- Function: hang the front end of a UAV's tail boom from the wing spar. Two booms an aircraft, 120 pieces a year.
- Datum: the boom's axis; heights are measured up from it.
- Spar: a spruce web 8 mm thick, whose flat front face spans heights 25 to 73 mm. The wing's lower surface is at 22 mm and can be slotted.
- Boom end: a metal plug with a pilot 17.94 mm across and 5.5 mm long, and two M4 threads 29 mm apart on a level line. It is bonded in by hand and may sit up to 4 degrees turned. The boom must unscrew from the front.
- Fairing: encloses the boom with 24.8 mm inside radius, and needs one M3 fixing at its lowest point.
- Load: 330 N across the boom, in any direction.

Everything here lies in one plane against the spar, so a flat plate does it: 6061 aluminium, 6.35 mm thick, cut by laser, then drilled, reamed and tapped. Stress does not set the thickness. Pushed sideways, the 30 mm neck sees only 330 × 37 / 952 = 13 MPa. The threads set it: two M4 threads for screws from behind the spar, and an M3 thread drilled into the plate's lower edge for the fairing, with 1.7 mm of metal on each side.

The round end is 48.4 mm across and fits inside the fairing. Its 18 mm hole centres the boom, so the screws beside it only clamp. They pass through slots 7 mm high, which allow for a plug turned by 4 degrees. The pilot has only 0.06 mm of play in its hole, finer than a laser holds in this plate, so the laser cuts that hole 0.3 mm small and a reamer brings it to 18 mm.

A 30 mm neck rises to a head of 46 x 22 mm on the web. Its screws are 30 mm apart, to resist the twist when the boom is pushed sideways 48 mm below them.

The model, in build123d:

```python
"""Front hanger."""

from build123d import *

CORNER = 2.5  # corner radius of a window, unless another is given
PLATE = 6.35
HANGER_D = 48.4
HANGER_NECK = 30
FERRULE_PILOT = 18
FERRULE_SCREWS = 29


def window(length, width, at=Pos(), radius=CORNER):
    with BuildSketch() as sketch:
        RectangleRounded(length, width, radius) if radius else Rectangle(length, width)
    return at * sketch.sketch.face()


def disc(d, x, y):
    return Pos(x, y) * Face(Wire.make_circle(d / 2))


def plate(outline, thickness, holes=()):
    """A flat piece about its middle plane."""
    with BuildPart() as part:
        with BuildSketch():
            add(outline)
            for hole in holes:
                add(hole, mode=Mode.SUBTRACT)
        extrude(amount=thickness / 2, both=True)
    return part.part


HANGER_BOLTS = [(y, 48) for y in (-15, 15)]
HANGER_HEAD = (46, 22)


def front_hanger_blank():
    with BuildSketch() as sketch:
        Circle(HANGER_D / 2)
        with Locations((0, 36)):
            Rectangle(HANGER_NECK, 40)
        with Locations((0, HANGER_BOLTS[0][1])):
            RectangleRounded(*HANGER_HEAD, 6)
    slots = [window(4.6, 7, Pos(side * FERRULE_SCREWS / 2, 0), 2.2) for side in (-1, 1)]  # the boom's plug may be bonded 4 degrees off
    holes = [disc(FERRULE_PILOT, 0, 0), *slots, *(disc(4, *at) for at in HANGER_BOLTS)]
    return plate(sketch.sketch, PLATE, holes)


with BuildPart() as part:
    add(front_hanger_blank())
    with Locations(Pos(0, -HANGER_D / 2) * Rot(90, 0, 0)):
        Hole(1.5, 9.5)  # M3 for the fairing

result = part.part
```
